An angle sensor in an artificial knee reads a round magnet, 6 mm across and 2.5 thick, on the end of the hardened steel knee shaft. The shaft's end has a counterbore 8 mm across and 5 deep, below which a 6 mm bore runs on. Design the piece that holds the magnet there, centred, with its outer face 0.5 mm beyond the shaft's end. The steel must not draw off the field that the sensor reads, and the magnet must not creep inward or turn in the shaft over years of walking. There is hardly any load. 200 a year.

Bonded straight into the steel, the magnet would lose part of its field to the shaft. So the holder has to be non-magnetic and keep the two apart. Aluminium 7075-T6 does that and turns cleanly from bar in one short operation. It does not save the whole field: 2 mm of the magnet still sits inside the steel, 1 mm from it all round, and by estimate that costs about 40% of the field at the sensor. A neodymium magnet of this size, magnetised across its diameter, gives some 130 mT at 1 mm from its face; 130 x 0.6 leaves about 80 mT, and Hall angle sensors commonly ask for 30 mT or more. The shaft is round and turns with the magnet, so the steel weakens the field but does not skew the angle.

The cup is 7.9 mm across, which leaves 0.1 mm for adhesive, and 5 mm long. It therefore stands on the step of the counterbore and ends flush with the shaft; depth is set by contact and not by the glue.

A recess of 6.1 mm, 2 mm deep, takes the magnet and leaves it 0.5 mm proud. There is 0.9 mm of aluminium round it and 3 mm behind it. The outer edges are broken by 0.3 mm so that the cup enters easily.

CAD program (build123d, mm):

```python
"""Magnet cup."""

from build123d import *

BREAK = 0.3
BOND = 0.1
CUP_D, CUP_L, MAGNET_D, MAGNET_T, MAGNET_PROUD = 8, 5, 6, 2.5, 0.5
Z = Vector(0, 0, 1)
ON_BASE = (Align.CENTER, Align.CENTER, Align.MIN)


def half_section(*points):
    """Half section of a turned piece through (radius, z); a third number is the radius of an arc that ends there."""
    with BuildSketch(Plane.XZ) as section:
        with BuildLine():
            for start, end in zip(points, points[1:] + points[:1]):
                if len(end) == 3:
                    RadiusArc(start[:2], end[:2], end[2])
                else:
                    Line(start[:2], end)
        make_face()
    return section.sketch


def ring_section(bore, outside, low, high, edge=BREAK):
    """Half section of a ring or pin with both outer edges chamfered."""
    r = outside / 2
    return half_section((bore / 2, low), (r - edge, low), (r, low + edge), (r, high - edge), (r - edge, high), (bore / 2, high))


def hole(at, along, d, depth, lead=0):
    """A flat-bottomed hole in the piece being built, with a lead-in at its mouth."""
    with Locations(Plane(at, z_dir=along)):
        Cylinder(d / 2, depth, align=ON_BASE, mode=Mode.SUBTRACT)
        if lead:
            Cone(d / 2 + lead, d / 2 - lead, 2 * lead, align=ON_BASE, mode=Mode.SUBTRACT)


with BuildPart() as cup:
    revolve(ring_section(0, CUP_D - BOND, -CUP_L, 0), Axis.Z)
    hole((0, 0, 0), -Z, MAGNET_D + BOND, MAGNET_T - MAGNET_PROUD)

result = cup.part
```
